- Lets red light out of the middle of a heated massage head and keeps liquid out.
- Datum: the head's outer face, whose wall is 4 mm thick.
- The wall has a 24 mm through hole, widened from inside to 28 mm for a depth of 2.4 mm.
- An O-ring, 24 mm bore and 1.5 mm cord, lies in that recess.
- A flat metal plate with a 24 mm hole is drawn down onto the wall's inner side and has to hold the window in.
- The outside should be flush, as it passes over skin and is wiped between clients.
- The lamps are about 10 mm behind. Temperature up to 45 °C.
- One per head; 120 heads a year.

Fitting from inside means the window cannot fall out onto a client, and needs no glue. It is a stepped disc 4 mm thick, flush with the wall on both sides.

The front is 23.8 mm across, a free fit in the 24 mm hole. Behind it a 27.6 mm flange, 1.2 mm thick, drops into the recess. The metal plate overlaps this flange by 1.8 mm all round and holds it down. That leaves 2.4 - 1.2 = 1.2 mm for the 1.5 mm O-ring, a squeeze of 20%.

Clear polycarbonate takes knocks without splintering and is not troubled by 45 °C. At 120 a year it is turned from bar and polished, since turned faces would scatter the light. A 0.1 mm chamfer takes the sharp edge off the outer rim. One of 0.5 mm would be too large for a face that should be flush: with the 0.1 mm gap beside it, it would leave a groove 0.6 mm wide and 0.5 mm deep round the window, where oil and dirt escape the cloth. With 0.1 mm, the gap is only 0.2 mm wide at its mouth.

The model, in CadQuery:

```python
"""Head window. The head's outer face lies at z = -102, and z runs into the head."""

import cadquery as cq

EDGE = 0.1  # only breaks the outer rim: a larger chamfer would hold dirt
FACE_Z = -102
FACE_T = 4
WINDOW_D = 24
FLOOR_Z = FACE_Z + FACE_T

window = (
    cq.Workplane("XY", origin=(0, 0, FACE_Z))
    .circle((WINDOW_D - 0.2) / 2)
    .extrude(FACE_T - 1.2)
    .faces("<Z")
    .edges()
    .chamfer(EDGE)
)
flange = (
    cq.Workplane("XY", origin=(0, 0, FLOOR_Z))
    .circle((WINDOW_D + 3.6) / 2)
    .extrude(-1.2)
)

result = window.union(flange)
```
